Twenty-six loose rollers stand in a gear ring and could creep out at one end, into a soft O-ring and an aluminium housing. This part stops them.

Datum: the ring's end face, z = 0, and its centre line. The rollers are 2 mm across on a 34 mm circle and end at z = -0.05. The housing's floor lies at z = 0.8, with a 38 mm wall round it and a 32.6 mm bore through it. The same 0.8 mm space holds the O-ring: 36 mm bore, 1 mm cord, sealing between ring and floor. It needs 1.3 mm of width against the 38 mm wall. A 31.6 mm flange turns inside.

The rollers push only lightly. Everything is greased. Yearly need: 1,000.

Hard roller ends would wear into aluminium, so the stop is hardened spring strip, cut by laser and tumbled. A flat ring is all the space allows.

Its outside is 35.4 mm. That leaves exactly 1.3 mm to the 38 mm wall, so the stop also serves as the O-ring's inner wall. Its thickness is 0.6 mm in a space of 0.8 mm: the stop is never clamped, and the O-ring alone sees the squeeze.

The 33 mm bore clears the turning flange by 0.7 mm all round. The ring then covers radii from 16.5 to 17.7 mm, which takes in the rollers' centres at 17 mm, so each roller meets it near the middle of its end.

CAD program (FreeCAD, mm):

```python
"""Pin stop. Lies over the ends of the ring pins, and keeps them from the housing and its O-ring."""

import FreeCAD as App
import Part
from FreeCAD import Vector

RECESS_D = 38
GLAND_W = 1.3
GLAND_WALL_H = 0.6
GLAND_BORE = RECESS_D - 2 * GLAND_W
PIN_STOP_BORE, PIN_STOP_T = 33, GLAND_WALL_H

stop = Part.makeCylinder(GLAND_BORE / 2, PIN_STOP_T)
hole = Part.makeCylinder(PIN_STOP_BORE / 2, PIN_STOP_T + 2, Vector(0, 0, -1))

result = stop.cut(hole)
Part.show(result)
```
